A benchtop robot's base needs a top and two sides that keep dripping glue off its electrics. x is from the centre, y from the base's front, z from the bench.

- Covers z 20 to 128, between end walls whose inner faces lie at y 2 and 572.
- Side channels: outer faces at x ±262.5, an M4 thread in each at y 563, z 63.5.
- An axis bed rises through the top: x ±61.5, y 34.5 to 553.5. End stops 20 mm long sit on the top at y 24 and 564, with M4 screws at x ±56 down into the bed.
- Spacers stand out from the channels at y 442 to 552, z 22 to 105, and carry columns with inner faces at x ±267.5.
- Fitted after the columns and the beam across them, whose underside is at z 378.
- Six rubber pads reach z 127 unloaded.
- Forearms rest on the long edges.
- The electrics run on 110 or 230 V mains, so the shell is earthed: a wire from the bottom panel ends on an M4 x 12 stud under the top, at x -150, y 18.
- 1,200 a year.

Top and sides are one sheet, so glue that runs off the deck finds no seam along the long edges. It is 1.5 mm DC01, laser-cut, with the two long edges rolled to a 20 mm outer radius for the operator's forearms, then powder coated. The earth stud is welded on before coating and masked, since paint would insulate it; it is a bought part and not in the program.

At 528 mm wide it passes between the columns with 3.5 mm to spare on each side. The side notches are open at the bottom, 112 mm wide and up to z = 106. The shell therefore slides in under the beam and drops over the spacers, with 1 mm of play round them.

The slot for the bed is 124 x 520 mm, 0.5 mm clear of the bed on each side. It ends at y 34 and 554, so the sheet runs on under both end stops, and their screws clamp it to the bed through 4.5 mm holes. The deck's underside, at z = 126.5, squeezes the pads by 0.5 mm, which keeps it from drumming.

CAD program (FreeCAD, mm):

```python
"""Shell."""

import math
import FreeCAD as App
import Part
from FreeCAD import Vector

UP = Vector(0, 0, 1)
RIGHT = Vector(1, 0, 0)
SIDES = (-1, 1)
CLEARANCE = {3: 3.4, 4: 4.5, 5: 5.5, 6: 6.6}
SHEET = 1.5
PANEL = 2
BASE_HALF = 264
BASE_DEPTH = 574
FOOT_H, DECK_Z, SHELL_R = 20, 128, 20
SHELL_END = BASE_DEPTH - PANEL
FLOOR_Z = FOOT_H + PANEL
MEMBER_H = 83
MEMBER_Z = FLOOR_Z + MEMBER_H / 2
FRAME_Z = FLOOR_Z + MEMBER_H
FRAME_T = 10
SHELL_SCREW_Y = 563  # behind the columns
COLUMN_D = 110
COLUMN_Y = 442
Y_MID = 294
BED_Z = FRAME_Z + FRAME_T
BED_HALF = 61.5
Y_COVER_L = 560
END_T = 20
END_BOLT = 56
END_X = (Y_COVER_L - END_T) / 2


def at_z(z, points):
    return [Vector(x, y, z) for x, y in points]


def corners(a, b, x=0, y=0):
    return [(x + s * a / 2, y + t * b / 2) for s in SIDES for t in SIDES]


def block(x, y, z):
    """A box between two values on each axis."""
    return Part.makeBox(x[1] - x[0], y[1] - y[0], z[1] - z[0], Vector(x[0], y[0], z[0]))


def drilled(shape, points, way, d, depth):
    """Holes from points on a face that looks the given way."""
    return shape.cut([Part.makeCylinder(d / 2, depth, p, -way) for p in points])


def arch(half, top, r):
    """The edges of one side of the bent sheet, from foot to foot, with bends of radius r."""
    x, z = half - r, top - r
    k = r * math.sqrt(0.5)
    right, left = Vector(half, PANEL, z), Vector(-half, PANEL, z)
    top_right, top_left = Vector(x, PANEL, top), Vector(-x, PANEL, top)
    return [
        Part.LineSegment(Vector(half, PANEL, FOOT_H), right).toShape(),
        Part.Arc(right, Vector(x + k, PANEL, z + k), top_right).toShape(),
        Part.LineSegment(top_right, top_left).toShape(),
        Part.Arc(top_left, Vector(-x - k, PANEL, z + k), left).toShape(),
        Part.LineSegment(left, Vector(-half, PANEL, FOOT_H)).toShape(),
    ]


def foot(side):
    """The edge across the sheet's thickness at one foot."""
    outer = Vector(side * BASE_HALF, PANEL, FOOT_H)
    inner = Vector(side * (BASE_HALF - SHEET), PANEL, FOOT_H)
    return Part.LineSegment(outer, inner).toShape()


outside = arch(BASE_HALF, DECK_Z, SHELL_R)
inside = arch(BASE_HALF - SHEET, DECK_Z - SHEET, SHELL_R - SHEET)
section = Part.Face(Part.Wire([*outside, foot(-1), *inside[::-1], foot(1)]))
shell = section.extrude(Vector(0, SHELL_END - PANEL, 0))

slot = Y_COVER_L / 2 - END_T
shell = shell.cut(block((-BED_HALF - 0.5, BED_HALF + 0.5), (Y_MID - slot, Y_MID + slot), (BED_Z, DECK_Z)))
shell = shell.cut(block((-BASE_HALF, BASE_HALF), (COLUMN_Y - 1, COLUMN_Y + COLUMN_D + 1), (FOOT_H, FRAME_Z + 1)))
shell = drilled(shell, at_z(DECK_Z, corners(2 * END_BOLT, 2 * END_X, 0, Y_MID)), UP, CLEARANCE[4], SHEET)
shell = drilled(shell, [Vector(BASE_HALF, SHELL_SCREW_Y, MEMBER_Z)], RIGHT, CLEARANCE[4], 2 * BASE_HALF)

result = shell
Part.show(result)
```
